We need 8,000 rims a year for a light indoor robot, each carrying a soft tyre on a motor-driven hexagon. From the wheel's mid-plane, positive outward, the 12 mm hexagon ends at +3.5 mm and has an M4 thread in its end; the screw is 8 mm long with a head 8 mm across and 3.1 mm high, and should not stand proud. The tyre has two beads of 50.6 mm bore, 2 mm wide, centred at ±10.75 mm and glued in; its sides reach ±13 mm. A foam ring 16 mm wide sits between the beads. Drive torque peaks at 0.35 N m, and the load at the tyre is up to 100 N down, or 150 N in a collision. It should look like a car wheel.

Eight thousand a year carries a mould, and ABS moulds well and takes chrome. The halves meet at the back of the spokes; two slides form the bead grooves.

Each groove is 2.1 mm wide on a 50.5 mm seat, between a 53.5 mm lip and a 52.6 mm rib, so the bead is held both ways. The grooves are masked from chrome for the glue. The ribs stand 17 mm apart, clear of the foam.

The hub is 17.4 mm across. Its hexagon socket is 5 mm deep and drafts from 12.3 to 12.2 mm, leaving about 1.4 mm of wall at the corners. A 2.5 mm web takes the screw's clamping. The head sits in a recess 5 mm deep.

Ten tapering spokes, 4 mm deep at the hub and 2.3 mm at the barrel, dish inward. Five blind lug holes complete the look. The sprue feeds the hub, the thickest part, and is drilled out as the 4.3 mm screw hole.

The part in build123d (millimetres):

```python
"""Rim."""

from math import hypot, radians, tan
from build123d import *

TYRE_W = 26
RIM_D, SEAT_D, LIP_T, BEAD_W, RIB_D, BARREL_WALL = 53.5, 50.5, 1.2, 2.1, 52.6, 1.55
SPOKES, SPOKE_ROOT_W, SPOKE_TIP_W, SPOKE_DRAFT = 10, 4, 2.6, 4
HUB_D, HUB_FACE, HUB_BACK, SPOKE_BACK, SPOKE_CROWN = 17.4, 11, 7, 10, 12.3
RECESS_D, RECESS_FLOOR, M4_HOLE = 9, 6, 4.3
LUGS, LUG_PCD, LUG_D, LUG_DEPTH = 5, 13.2, 2.2, 6
HEX, HEX_PLAY, HEX_FLOOR, HEX_DEPTH = 12, 0.2, 3.5, 5  # 12 mm model-car wheel hexagon
DRAFT, HEX_DRAFT = 1, 0.6
LEAD_IN = 0.5


def level(z):
    return Plane.XY.offset(z)


def corners_at(shape, *points):
    return [v for v in shape.vertices() if any(hypot(v.X - x, v.Y - y) < 1e-4 for x, y in points)]


RIM_FACE = TYRE_W / 2
BEAD_OUT = RIM_FACE - LIP_T
BEAD_IN = BEAD_OUT - BEAD_W
BARREL_R = SEAT_D / 2 - BARREL_WALL
HEX_MOUTH = HEX_FLOOR - HEX_DEPTH


def barrel_r(z):
    """The barrel's inside, which is drafted both ways from the back of the spokes."""
    return BARREL_R - (RIM_FACE - SPOKE_BACK) * tan(radians(DRAFT)) + abs(z - SPOKE_BACK) * tan(radians(DRAFT))


def hub_r(z):
    return HUB_D / 2 - abs(z - HUB_BACK) * tan(radians(DRAFT))


root, tip = (hub_r(HUB_BACK), HUB_BACK), (barrel_r(SPOKE_BACK), SPOKE_BACK)
inner, outer = root[0] - 1, SEAT_D / 2 - LEAD_IN
seat = [(RIM_D / 2, RIM_FACE), (RIM_D / 2, BEAD_OUT), (SEAT_D / 2, BEAD_OUT), (SEAT_D / 2, BEAD_IN),
        (RIB_D / 2, BEAD_IN), (RIB_D / 2, BEAD_IN - LIP_T), (SEAT_D / 2, BEAD_IN - LIP_T)]
with BuildPart() as rim:
    # Spokes: drafted blades, trimmed to a dished profile
    with BuildSketch(level(HUB_BACK - 1)):
        with PolarLocations(0, SPOKES, start_angle=90):
            Polygon((inner - 2, -SPOKE_ROOT_W / 2), (outer + 2, -SPOKE_TIP_W / 2), (outer + 2, SPOKE_TIP_W / 2), (inner - 2, SPOKE_ROOT_W / 2), align=None)
        Circle(inner - LEAD_IN, mode=Mode.SUBTRACT)
    extrude(amount=RIM_FACE - HUB_BACK + 1, taper=SPOKE_DRAFT)
    with BuildSketch(Plane.XZ):
        with BuildLine():
            Polyline((root[0], HUB_FACE), (inner, HUB_FACE), (inner, HUB_BACK), root, tip, (outer, SPOKE_BACK), (outer, SPOKE_CROWN))
            ThreePointArc((outer, SPOKE_CROWN), ((root[0] + outer) / 2, SPOKE_CROWN), (root[0], HUB_FACE))
        make_face()
    revolve(axis=Axis.Z, mode=Mode.INTERSECT)
    # Barrel with its two bead grooves, and the hub
    with BuildSketch(Plane.XZ) as barrel:
        Polygon(*[(r, -z) for r, z in seat], *seat[::-1], (BARREL_R, RIM_FACE), tip, (barrel_r(-RIM_FACE), -RIM_FACE), align=None)
        fillet(corners_at(barrel, seat[0], (BARREL_R, RIM_FACE)), 0.5)
        Polygon((M4_HOLE / 2, HEX_MOUTH), (hub_r(HEX_MOUTH), HEX_MOUTH), root, (hub_r(HUB_FACE), HUB_FACE),
                (RECESS_D / 2, HUB_FACE), (RECESS_D / 2 - 0.1, RECESS_FLOOR), (M4_HOLE / 2, RECESS_FLOOR), align=None)
    revolve(axis=Axis.Z)
    # Dummy lug holes
    with BuildSketch(level(HUB_FACE)):
        with PolarLocations(LUG_PCD / 2, LUGS, start_angle=90 + 180 / SPOKES):
            Circle(LUG_D / 2)
    extrude(amount=-LUG_DEPTH, taper=DRAFT, mode=Mode.SUBTRACT)
    # Hexagon socket with its lead-in
    with BuildSketch(level(HEX_MOUTH)):
        RegularPolygon((HEX + HEX_PLAY) / 2 + HEX_DEPTH * tan(radians(HEX_DRAFT)), 6, major_radius=False)
    extrude(amount=HEX_DEPTH, taper=HEX_DRAFT, mode=Mode.SUBTRACT)
    chamfer(rim.edges().filter_by(GeomType.LINE).filter_by_position(Axis.Z, HEX_MOUTH - 0.01, HEX_MOUTH + 0.01), 0.3)

result = rim.part
```
